The hood of a travelling infrared dryer encloses twelve lamps, each 1,200 mm long with 16 mm caps and its axis 50 mm below the hood's top, and hangs by brackets on its end walls, 490 mm to each side of the middle, with about 340 N in all. It fits into a frame opening 910 mm long and 1,243 mm wide; its top is 145 mm above the printed cloth, which needs 35 mm of clearance. From its centre, lengthwise first, six 120 mm fans with screws on a 105 mm square blow down at ±245 and −410, 0 and 410 mm, and a control box of 400 × 260 mm stands over (0, −405) on M6 legs at ±175 and −510 and −300 mm; the yearly need is 200. Four top-hat ribs, 24 mm wide and 12 mm deep, are welded under the top at ±300 and ±510 mm across, and 3 mm angles tie the outer two to the brackets; they carry the box and keep the brackets from bending the sheet. The top also takes twelve M4 press-in studs for the reflector at 0 and ±330 by ±58 and ±591 mm, two M4 press-in nuts for a button station at (−76, 428) and (76, 482), a 32 mm wire conduit at (0, −405), an M5 earth stud at (−45, −405) and reset holes over two thermal cut-outs at (0, ±95). The lamp guards are held at the end walls, ±96 and ±516 mm across and 70 mm down, by M4 pins on the left and 4.2 mm screws on the right.

This is a folded tray of 1 mm stainless 430, hanging open side down. Left bare, it has no coating for the lamps to scorch. Laser cutting makes its many holes in the same set-up as the outline.

At 860 × 1,230 mm it leaves 25 mm at each end for the hanging brackets and 6.5 mm at each side. Inside, the lamps have 14 mm beyond each end for their leads.

The walls are 80 mm deep. The lamp caps end 58 mm down, so 22 mm remain for a guard, and the rim stays 65 mm above the cloth.

Each fan has a 115 mm opening and 5.4 mm holes for press-in nuts. The four fan corners under the control box have no holes, because no screwdriver reaches them. Corner reliefs let all four walls be folded from one blank.

CAD program (CadQuery, mm):

```python
"""Hood. Its top is z = 0."""

import cadquery as cq

SIDES = (-1, 1)
CLEAR = {3: 3.4, 4: 4.5, 5: 5.5, 6: 6.6, 8: 9, 10: 11}  # ISO 273 clearance holes


def row(count, pitch, middle=0):
    """Evenly spaced places about a middle."""
    return [middle + (k - (count - 1) / 2) * pitch for k in range(count)]


def corners(a, b):
    return [(i * a, j * b) for i in SIDES for j in SIDES]


HOOD_L = 860
HOOD_W = 1230
HOOD_H = 80
HOOD_T = 1
FAN_OPENING = 115
FAN_HOLES = corners(52.5, 52.5)
FAN_X, FAN_PITCH = 245, 410
FANS = [(s * FAN_X, y) for s in SIDES for y in row(3, FAN_PITCH)]
GUARD_TIES = [(x + u, y + v) for x, y in FANS for u, v in FAN_HOLES if y < 0 and x * u < 0]
FAN_SCREWS = [(x + u, y + v) for x, y in FANS for u, v in FAN_HOLES if (x + u, y + v) not in GUARD_TIES]
LAMP_L = 1200
CAP_L = 18
LAMP_RAIL_Y = (LAMP_L - CAP_L) / 2
SPACER_XS = row(3, 330)
SPACER_YS = (58, LAMP_RAIL_Y)
INNER_SPACERS, OUTER_SPACERS = ([(x, s * y) for s in SIDES for x in SPACER_XS] for y in SPACER_YS)
SPACERS = INNER_SPACERS + OUTER_SPACERS
CUT_OUT_Y = 95
GRID_Y = 306
GRID_SCREWS = row(2, 420)
GRID_SCREW_Z = 10
STATION_Y = 455
STATION_SCREWS = corners(76, 27)[::3]
CLINCH = {3: (4.2, 6.3, 1.5), 4: (5.4, 7.9, 2), 6: (8.7, 11, 4)}  # hole, body, height
BOX_Y = -405
BOX_LEGS = corners(175, 105)
CONDUIT_D = 32
HOOD_EARTH = (-45, BOX_Y)


def rounded(length, width, height, radius):
    """A block standing on the hood's lower edge, with its top edges along y rounded."""
    return (
        cq.Workplane("XY", origin=(0, 0, -HOOD_H))
        .box(length, width, height, centered=(True, True, False))
        .edges(">Z and |Y")
        .fillet(radius)
    )


def folded(length, width):
    """Sheet folded down at both ends of its length, with an inner radius of one thickness."""
    inside = rounded(length - 2 * HOOD_T, width, HOOD_H - HOOD_T, HOOD_T)
    return rounded(length, width, HOOD_H, 2 * HOOD_T).cut(inside)


def walls(length, width, places):
    """Upright walls below the corner reliefs."""
    return (
        cq.Workplane("XY", origin=(0, 0, -HOOD_H))
        .pushPoints(places)
        .box(length, width, HOOD_H - 3 * HOOD_T, centered=(True, True, False))
    )


side_walls = walls(
    HOOD_T,
    HOOD_W - 2 * (HOOD_T + 0.3),  # closed corners
    [(s * (HOOD_L - HOOD_T) / 2, 0) for s in SIDES],
)
end_walls = walls(HOOD_L, HOOD_T, [(0, s * (HOOD_W - HOOD_T) / 2) for s in SIDES])

hood = (
    cq.Workplane("XY")
    .box(HOOD_L - 4 * HOOD_T, HOOD_W - 4 * HOOD_T, HOOD_T, centered=(True, True, False))
    .translate((0, 0, -HOOD_T))
    # corner reliefs
    .union(folded(HOOD_L, HOOD_W - 6 * HOOD_T))
    .union(folded(HOOD_W, HOOD_L - 6 * HOOD_T).rotate((0, 0, 0), (0, 0, 1), 90))
    .union(side_walls)
    .union(end_walls)
)

hood = (
    hood.copyWorkplane(cq.Workplane("XY"))
    .pushPoints(FANS)
    .hole(FAN_OPENING)
    .pushPoints(FAN_SCREWS)
    .hole(CLINCH[4][0])
    .pushPoints(SPACERS)
    .hole(4)
    .pushPoints([(x, BOX_Y + v) for x, v in BOX_LEGS])
    .hole(CLEAR[6])
    .pushPoints([(0, BOX_Y)])
    .hole(CONDUIT_D + 1)
    .pushPoints([(x, STATION_Y + y) for x, y in STATION_SCREWS])
    .hole(CLINCH[4][0])
    .pushPoints([HOOD_EARTH])
    .hole(5)
    .pushPoints([(0, s * CUT_OUT_Y) for s in SIDES])  # a pencil resets the cut-outs through these
    .hole(6)
)

for d, side in ((4, -HOOD_L), (CLEAR[4], HOOD_L)):  # the lamp guards' pins and screws
    hood = (
        hood.copyWorkplane(cq.Workplane("YZ"))
        .pushPoints([(s * GRID_Y + y, GRID_SCREW_Z - HOOD_H) for s in SIDES for y in GRID_SCREWS])
        .circle(d / 2)
        .cutBlind(side)
    )

result = hood
```
